Until the exhaust hose is fitted, the outlet nozzle of a vacuum pump needs a cover against dirt, 2,400 a year, which stays on in transit and comes off by hand. The nozzle is a smooth upright taper of glass-filled nylon, 15.0 mm in diameter 1 mm below its tip and 15.6 mm at 25 mm below, where a wider hand grip begins; the tip itself is chamfered to 13.6 mm. Somebody will start the pump with the cover still on, so it must let go before the oil box behind it reaches its rated 0.5 bar.

The cover must hold lightly and let go on its own, so I mould it in soft TPU and let a single bead do the gripping.

The bead is 15.3 mm inside and sits where the nozzle measures 15.4 mm. Up to the rounding at the closed end, the rest of the bore clears the taper by about 0.1 mm, so the grip hardly depends on how the long walls shrink. I expect a pull of about 5 N, still to be tested. Over the bead's area that is 5 / (0.785 × 15.3²) = 0.027 N/mm², or 0.27 bar, well under 0.5 bar.

It covers 18 mm of the nozzle, which leaves 7 mm above the hand grip for the fingers to get under its edge.

The wall is about 1.25 mm. The closed end is rounded to 5 mm outside and 3.7 mm inside, which keeps the thickness even round the corner. The bead stands only 0.2 mm proud, so the soft part can be stripped off a plain core.

The model, in CadQuery:

```python
"""Outlet cap, closed end up. Heights start at its open edge, 18 mm below the nozzle's tip."""

import cadquery as cq

NOZZLE_D = 15
CAP_DEPTH = 18


def half_section(profile):
    """The half section of a round piece, from its (radius, height) corners."""
    return cq.Workplane("XZ").polyline(profile).close()


r = NOZZLE_D / 2
hollow = (
    half_section([(0, 0), (r + 0.35, 0), (r + 0.1, CAP_DEPTH + 1.7), (0, CAP_DEPTH + 1.7)])
    .revolve(360, (0, 0, 0), (0, 1, 0))
    .faces(">Z").edges().fillet(3.7)
)
bead = (
    half_section([(r + 0.5, 0.3), (r + 0.15, 1.2), (r + 0.15, 2.2), (r + 0.5, 3.1)])
    .revolve(360, (0, 0, 0), (0, 1, 0))
)  # bead that grips the nozzle, and lets go under 0.5 bar

result = (
    half_section([(0, 0), (r + 1.6, 0), (r + 1.3, CAP_DEPTH + 3), (0, CAP_DEPTH + 3)])
    .revolve(360, (0, 0, 0), (0, 1, 0))
    .faces(">Z").edges().fillet(5)
    .cut(hollow)
    .union(bead)
)
```
